In the base of a robot arm a motor hangs below a reducer, and both are carried by one piece on top of an aluminium tower. Heights are from the tower's top face.

- Tower: bore 108, twelve M5 threads on 121.5 from 0°, a 5 mm dowel on that circle at 15°.
- Motor below: face at −3, pilot 70 × 2.5, four M6 screws on 90, at 45°.
- Reducer above: back face at +14, diameter 112, register 45 × 2, eight M5 screws on 102, the first at 22.5°, with an O-ring of 50 mm bore on its back.
- A 30 × 45 × 7 shaft seal between them keeps the reducer's grease out of the motor.
- The tower screws are put in from above with motor and reducer already mounted.
- Peak loads: 213 N m of torque, about 245 N m of tilt.
- 300 a year. Keep it light.

Motor, seal and reducer must share one axis, so their seats are bored in one turned disc of 6061-T6. It expands with the aluminium tower.

The disc is 132 mm across. Its middle is 14 mm thick, but the outer rim only 10. The twelve tower screws stand on that rim, outside the 112 mm reducer, where a key reaches them with everything mounted. At 245 N m of tilt the worst one takes 4 × 245 / (12 × 0.1215) = 0.67 kN.

A 3 mm spigot centres the disc in the tower and brings the motor's face to −3. The 45 mm bore takes the reducer's register at the top and the seal below it; a 1 mm high lip stops the seal.

A groove 12 mm wide and 10 mm deep, between the O-ring and the motor's screws, removes about 70 g.

CAD program (CadQuery, mm):

```python
"""J1 adapter."""

import math
import cadquery as cq

LEAD = 0.5  # lead-in chamfer of seats and spigots
PITCH = {3: 0.5, 4: 0.7, 5: 0.8, 6: 1, 8: 1.25, 10: 1.5}
CLEAR = {3: 3.4, 4: 4.5, 5: 5.5, 6: 6.6, 8: 9, 10: 11}


def slope(height, angle):
    return height * math.tan(math.radians(angle))


def tapped(face, count, circle, start, d, depth):
    """Threads, with the tap drill three pitches deeper."""
    core, end = (d - PITCH[d]) / 2, depth + 3 * PITCH[d]
    hole = (
        cq.Workplane("XZ")
        .polyline([(0, 0.5), (d / 2, 0.5), (d / 2, -depth), (core, -depth), (core, -end), (0, -end - slope(core, 20))])
        .close()
        .revolve(360, (0, 0), (0, 1))
        .val()
    )
    return cq.Workplane(face).polarArray(circle / 2, start, 360, count).eachpoint(lambda loc: hole.moved(loc), True)


MOTOR_PILOT, MOTOR_CIRCLE, MOTOR_THREAD = 70, 90, 6
MOTOR_PILOT_HIGH = 2.5
GEAR_D, GEAR_CIRCLE, GEAR_THREAD, GEAR_REGISTER = 112, 102, 5, 45
LIP, LIP_HIGH = 1, 1.5  # the shoulder that a seal is pressed against
ADAPTER_D, ADAPTER_THICK, ADAPTER_RIM, ADAPTER_SPIGOT, ADAPTER_PLAY = 132, 14, 10, (108, 3), 0.12
TOWER_CIRCLE, TOWER_THREAD, TOWER_DOWEL = 121.5, 5, 5


def adapter_profile():
    """Z = 0 lies on the tower."""
    (spigot, deep), r = ADAPTER_SPIGOT, ADAPTER_D / 2
    spigot_r = (spigot - ADAPTER_PLAY) / 2
    outside = [(spigot_r, -deep), (spigot_r, 0), (r, 0), (r, ADAPTER_RIM), (GEAR_D / 2, ADAPTER_RIM), (GEAR_D / 2, ADAPTER_THICK)]
    floor, seal = MOTOR_PILOT_HIGH + 0.5 - deep, GEAR_REGISTER / 2
    lip = [(seal, floor + LIP), (seal - LIP_HIGH, floor + LIP), (seal - LIP_HIGH, floor)]
    return outside + [(seal, ADAPTER_THICK), *lip, (MOTOR_PILOT / 2, floor), (MOTOR_PILOT / 2, -deep)]


ADAPTER_GROOVE_D, ADAPTER_GROOVE_DEEP, ADAPTER_GROOVE_WIDE = 81, 10, 12  # saves weight

adapter = (
    cq.Workplane("XZ")
    .polyline(adapter_profile())
    .close()
    .revolve(360, (0, 0), (0, 1))
    .faces("<Z or >Z")
    .edges()
    .chamfer(LEAD)
    .edges("%CIRCLE")
    .edges(cq.selectors.RadiusNthSelector(-1))
    .chamfer(LEAD)
)

groove = (
    cq.Workplane("XY")
    .workplane(offset=ADAPTER_THICK - ADAPTER_GROOVE_DEEP)
    .circle(ADAPTER_GROOVE_D / 2)
    .circle(ADAPTER_GROOVE_D / 2 - ADAPTER_GROOVE_WIDE)
    .extrude(ADAPTER_GROOVE_DEEP)
)
tower_screws = (
    cq.Workplane("XY")
    .polarArray(TOWER_CIRCLE / 2, 0, 360, 12)
    .circle(CLEAR[TOWER_THREAD] / 2)
    .extrude(ADAPTER_RIM)
)
tower_dowel = (
    cq.Workplane("XY")
    .polarArray(TOWER_CIRCLE / 2, 15, 360, 1)
    .circle(TOWER_DOWEL / 2)
    .extrude(ADAPTER_RIM)
)
gear_face = cq.Plane((0, 0, ADAPTER_THICK), (1, 0, 0), (0, 0, 1))
motor_face = cq.Plane((0, 0, -ADAPTER_SPIGOT[1]), (1, 0, 0), (0, 0, -1))

adapter = (
    adapter.cut(groove)
    .cut(tower_screws)
    .cut(tower_dowel)
    .cut(tapped(gear_face, 8, GEAR_CIRCLE, 22.5, GEAR_THREAD, 11))
    .cut(tapped(motor_face, 4, MOTOR_CIRCLE, 45, MOTOR_THREAD, 12))
)

result = adapter
```
